Between a prosthetic hand's wrist ring and its forearm socket sits a tube that houses the switch and the charging socket; 200 are needed a year. From its hand end, the ring's 47.6 mm spigot enters 11 mm under a 54 mm collar, and has six M3 threads at 7.5 mm, at -42, -18, 42, 138, 198 and 222 degrees from the switch side, anticlockwise as seen from the hand. The socket's face is at 75 mm, with a bore of 50 mm and 17 mm deep behind it. A switch knob with a stem 7 mm wide and 6.6 mm long slides 2.4 mm along the tube, centred at 43.2 mm; its barbs catch 24.1 mm from the axis, and its foam seal needs a flat of 11.6 x 14 mm outside. The charging plug's grip, just under 11 mm across, enters at 58 mm on the same side; between charges a silicone plug of 11.2 mm closes its port. Electronics slide in from the hand end and, as far as 62 mm, reach just under 24 mm from the axis on the switch side. Expect rain, 440 N of pull and 23 N m of bending.

A tube with a slot, a port and flats both inside and outside suits sintering: PA12 takes all of them in one build.

The body is 54 mm outside, flush with the ring's collar, and 48 mm inside, which gives the spigot 0.2 mm all round and just lets the electronics past. They have less than 0.1 mm to spare, which sintering does not hold, so each bore is gauged, and scraped out to 48 mm where it comes small. Its 3 mm wall sinks the heads of six M3 screws and still leaves 1.3 mm of straight hole under each. They share the pull at 440/6 = 73 N each on average, but their centre lies 2.6 mm off the axis, which makes it 92 N at 42 and 138 degrees. Bending adds up to 23,000 x √((19/2,613)² + (19.7/1,247)²) = 400 N there, if the collar's face bears none of it; 2,613 and 1,247 mm² are the screws' squared distances from their centre, summed each way. That makes 492 N, or 55 MPa on 3 x 3 mm of wall, more than the 45 MPa or so that sintered PA12 stands. If the face bears on the far side, the squares from there sum to 4,590 mm², and the worst screw gets (23,000 + 440 x 25.5) x 48/4,590 = 358 N, or 40 MPa. So the collar must sit hard on the tube's end: any gap that a feeler gauge finds there is shimmed, and the joint needs a proof pull with the bending on it.

At the far end a skirt of 49.7 mm, 16 mm long with a 2 mm wall, is glued into the socket with a 0.15 mm gap. Inside, a cone leads from the wide bore to the skirt.

The knob's slot is 7.4 x 9.8 mm, so the stem has its travel and 0.8 mm to spare. A flat inside gives the barbs an even catch, and a raised land outside carries the foam. The port is 11 mm. Six shallow grooves ring the outside.

The part in OpenSCAD (millimetres):

```openscad
// Wrist tube. Z runs along its axis toward the hand, with the tube's hand end at z = -17; X points to the switch side.

$fn = 96;
eps = 0.01;

FAR = 150;
WRIST_D = 54;
WRIST_BORE = 48;
COLLAR_END = -17;
WRIST_END = -92;
WRIST_LINES = [-21, -28, -33.5, -47, -59.5, -74.5];
KNOB_Z = -59;
SWITCH_TRAVEL = 2.4;
KNOB_STEM = 6.6;
BARB = 0.65;
BARB_Z = 24.1;
SWITCH_Z = KNOB_Z - SWITCH_TRAVEL / 2;
KNOB_SLOT = [7.4, KNOB_STEM + SWITCH_TRAVEL + 0.8];
KNOB_LAND = WRIST_D / 2 + 0.1;
KNOB_SEAL = [11.6, 14, 2];  // width, length, corner radius
PORT_D = 11;
JACK_Z = -75;
TUBE_SCREW_Z = -24.5;
TUBE_SCREW_ANGLES = [-42, -18, 42, 138, 198, 222];  // 440 N and 23 N m give 358 N a screw at most, 40 MPa in the tube, if the collar's face bears; 492 N and 55 MPa if not
TUBE_SCREW_HOLE = 3.4;
TUBE_SCREW_SINK = 6.8;
SKIRT_D = 49.7;
SKIRT_BORE = 45.7;
SKIRT_END = -108;


// Extrudes a (y, z) profile along +x.
module along_x(length) {
    rotate([90, 0, 90]) linear_extrude(length) children();
}

module rounded_rectangle(width, length, r) {
    offset(r = r) square([width - 2 * r, length - 2 * r], center = true);
}

module wall() {
    rotate_extrude($fn = 180) difference() {
        polygon([
            [SKIRT_BORE / 2, SKIRT_END],
            [SKIRT_D / 2 - 0.6, SKIRT_END],
            [SKIRT_D / 2, SKIRT_END + 0.6],
            [SKIRT_D / 2, WRIST_END],
            [WRIST_D / 2 - 0.6, WRIST_END],
            [WRIST_D / 2, WRIST_END + 0.6],
            [WRIST_D / 2, COLLAR_END],
            [WRIST_BORE / 2, COLLAR_END],
            [WRIST_BORE / 2, WRIST_END + 5],
            [SKIRT_BORE / 2, WRIST_END + 2]
        ]);
        for (z = WRIST_LINES)
            translate([WRIST_D / 2 + 0.3, z]) circle(0.7, $fn = 24);
    }
}

// Countersunk hole, drilled inward from the tube's outside.
module screw_hole(angle) {
    sink_r = TUBE_SCREW_SINK / 2;
    rotate([0, 0, angle])
        translate([WRIST_D / 2, 0, TUBE_SCREW_Z])
            rotate([0, -90, 0])
                translate([0, 0, -eps]) {
                    cylinder(d = TUBE_SCREW_HOLE, h = (WRIST_D - WRIST_BORE) / 2 + 1);
                    cylinder(r1 = sink_r + eps, r2 = 0, h = sink_r + eps);
                }
}

difference() {
    union() {
        wall();
        // flat for the knob's seal
        translate([KNOB_LAND - 1.5, 0, SWITCH_Z])
            along_x(1.5) rounded_rectangle(KNOB_SEAL[0], KNOB_SEAL[1], KNOB_SEAL[2]);
    }

    // flat for the knob's barbs
    translate([0, 0, SWITCH_Z])
        along_x(BARB_Z) square([KNOB_SLOT[0] + 2 * BARB + 1, KNOB_SLOT[1] + 1], center = true);

    // the knob's slot
    translate([0, 0, SWITCH_Z])
        along_x(FAR) square(KNOB_SLOT, center = true);

    // the jack's port
    translate([0, 0, JACK_Z])
        along_x(FAR) circle(d = PORT_D);

    for (angle = TUBE_SCREW_ANGLES) screw_hole(angle);
}
```
